The rear wall of a crop sprayer's electronics hub also carries the button that releases the rotors.

- It stands upright between two 2 mm plates, 38 mm apart. Each has two slots, 12.4 x 2.4 mm, centred 30 mm either side of the wall's middle.
- Metal clamps to left and right leave 106 mm between them. The plates must bear on those clamps and never on this wall.
- The button has an M12 x 0.75 thread, 10 mm long, a 16 mm flange outside and a 3 mm nut inside. It sits in the middle.
- A thumb pushes with up to 30 N.
- Spray and rinsing water reach the outside; the joints are sealed afterwards with silicone.
- 120 a year.

A flat wall that locates itself needs no screws. It is cut from 2 mm phenolic laminate, which does not corrode and insulates.

Two 12 mm tabs at top and bottom enter the plates' slots. They make the panel 42 mm high there, flush with the plates' outer faces. Between the tabs it is only 37.6 mm high, so the 0.4 mm gap lets the plates close on the clamps. Its 105.5 mm width leaves about a quarter of a millimetre at each side, which the silicone fills.

The button's hole is 12.2 mm. Taken as a beam between the tabs, 60 mm apart, the panel sees 30 x 60 / 4 = 450 N mm. The 25.4 mm of height left beside the hole carries that at 27 MPa, which is low for this laminate.

CAD program (CadQuery, mm):

```python
"""Switch panel."""

import cadquery as cq

PLATE_T, PLATE_GAP = 2, 38
PANEL_W = 105.5
PANEL_T = 2
TAB_W, TAB_PITCH, TAB_PLAY = 12, 60, 0.4
PILOT_PLAY = 0.2
SWITCH_THREAD = 12


def make_hub_panel():
    panel = (
        cq.Workplane("XY")
        .rect(PANEL_W, PLATE_GAP - TAB_PLAY)  # it must not prop the plates off the arm clamps
        .extrude(PANEL_T)
    )
    tabs = (
        cq.Workplane("XY")
        .pushPoints([(-TAB_PITCH / 2, 0), (TAB_PITCH / 2, 0)])
        .rect(TAB_W, PLATE_GAP + 2 * PLATE_T)
        .extrude(PANEL_T)
    )
    return panel.union(tabs)


panel = make_hub_panel().cut(
    cq.Workplane("XY").circle((SWITCH_THREAD + PILOT_PLAY) / 2).extrude(PANEL_T)
)

result = panel
```
